We need the rod between a 10 mm air piston and the plate that drives two gripper jaws. Measure from the face where it bears on the piston's washer.

- Piston side: washer 0.8 mm thick with 2.7 mm bore, then an M2.5 brass insert 4 mm long.
- The rod slides 8.1 mm through a bronze bearing of 4.0 mm bore, 3 mm long, and a 4 mm lip seal. It is put in from the jaw side, piston end first.
- Jaw side: a plate 2 mm thick, with a foot 5 mm wide. A 2 mm pin holds it at 17.96 mm, and the foot ends 1.80 mm nearer the piston. The plate must not rock.
- The room round the jaw end is 5.5 mm wide. The jaws' heels swing through it, each slotted 2.4 mm wide to straddle the plate. Their round ends, of 1.9 mm radius, come nearest with their centres 2.4 mm off the axis, at 21.52 mm.
- Air loads: 63 N push, 53 N pull. A forced jaw adds 160 N down, 4.8 mm off the axis, and 65 N sideways, 10.6 mm beyond the bearing. Forcing an open jaw may add more, until the housing stops it.
- 5,000 a year.

The shank is ground to 3.96 mm, for 0.04 mm of clearance in the bearing. A forced jaw bends it by 65 × 10.6 + 160 × 4.8 = 1,460 N mm, about 240 MPa. I buy the 420 bar tempered to a yield of 600 MPa, so nothing needs hardening after turning.

The 5 mm head can be larger than the shank, because the rod enters piston end first. Its fork is 2.06 mm wide. The fork's floor lies 1.78 mm from the pin, 0.02 mm less than the foot needs, so the pin pulls the foot down hard and the plate cannot rock.

At the other end a 0.4 mm collar centres the washer. The thread then runs out in an undercut of 1.9 mm, so that the shoulder seats. In pull the undercut carries 53 / 2.84 = 19 MPa. A forced jaw's bending there, and the load of a forced open jaw, are to be tested. A 30° lead on the shank saves the seal's lips.

CAD program (CadQuery, mm):

```python
"""Piston rod. Origin on the shoulder that bears on the washer."""

import math
import cadquery as cq

ENTRY = 0.3  # lead-in of the fork and the pin hole
BORE_TOP = 20.85
LEAD_IN, LEAD_ANGLE = 0.35, 30  # where the shank enters the seal
ROD_D = 4
ROD_PLAY = 0.04
PIVOT_Z = 38.25
PIN_PRESS = 0.01
HEEL_X = 3.7
HEEL_Z = 4.2
DRIVE_PIN_D = 2
SLOT_ANGLE = 22.5
GUIDE_T = 2
FOOT_DEPTH = 6.15
GUIDE_PIN_DEPTH = 4.35
FOOT_DRAW = 0.02  # the pin draws the foot onto the floor of the rod's fork, so that the guide cannot rock
STROKE = HEEL_X + HEEL_Z + (HEEL_Z - HEEL_X) * math.tan(math.radians(SLOT_ANGLE))
DRIVE_Z = PIVOT_Z - HEEL_Z
BUFFER_T = 1
STUD_D = 2.5
STUD_L = 4.6
STUD_EDGE = 0.3
COLLAR_L, UNDERCUT_D, UNDERCUT_W = 0.4, 1.9, 0.8  # the collar centres the washer, and the thread runs out in the undercut, so that the shoulder seats
HEAD_D, HEAD_H, HEAD_FLOOR, HEAD_EDGE, HEAD_CONE, HEAD_PLAY = 5, 4.45, 0.85, 0.2, 0.8, 0.06  # the cone clears the heels
STUD_RUNOUT = COLLAR_L + UNDERCUT_W
SHOULDER_Z = BORE_TOP - STROKE - BUFFER_T
HEAD_Z = DRIVE_Z - FOOT_DEPTH - HEAD_FLOOR
SHANK_L = HEAD_Z - SHOULDER_Z
ROD_PIN_Z = DRIVE_Z - GUIDE_PIN_DEPTH - SHOULDER_Z


def tan(degrees):
    return math.tan(math.radians(degrees))


def half_section(points):
    """Half the section of a round piece, as (radius, z)."""
    return cq.Workplane("XZ").polyline(points).close()


r, stud, head, top = (ROD_D - ROD_PLAY) / 2, STUD_D / 2, HEAD_D / 2, SHANK_L + HEAD_H
fork, floor = (GUIDE_T + HEAD_PLAY) / 2, SHANK_L + HEAD_FLOOR + FOOT_DRAW
rod = half_section([
    (0, -STUD_L), (stud - STUD_EDGE, -STUD_L), (stud, STUD_EDGE - STUD_L), (stud, -STUD_RUNOUT),
    (UNDERCUT_D / 2, -STUD_RUNOUT), (UNDERCUT_D / 2, -COLLAR_L), (stud, -COLLAR_L), (stud, 0),
    (r - LEAD_IN * tan(LEAD_ANGLE), 0), (r, LEAD_IN), (r, SHANK_L), (head - HEAD_EDGE, SHANK_L),
    (head, SHANK_L + HEAD_EDGE), (head, top - HEAD_CONE), (head - HEAD_CONE, top), (0, top),
]).revolve(360, (0, 0), (0, 1))

# Fork for the guide's foot, and the pin hole across it
slot = (
    cq.Workplane("YZ")
    .polyline([
        (-fork, floor), (fork, floor), (fork, top - ENTRY), (fork + ENTRY, top),
        (-fork - ENTRY, top), (-fork, top - ENTRY)])
    .close()
    .extrude(HEAD_D, both=True)
)
rod = (
    rod.cut(slot)
    .copyWorkplane(cq.Workplane("ZX", origin=(0, head, ROD_PIN_Z)))
    .cskHole(DRIVE_PIN_D - PIN_PRESS, DRIVE_PIN_D + 2 * ENTRY, 90, depth=HEAD_D + 1)
)

result = rod
```
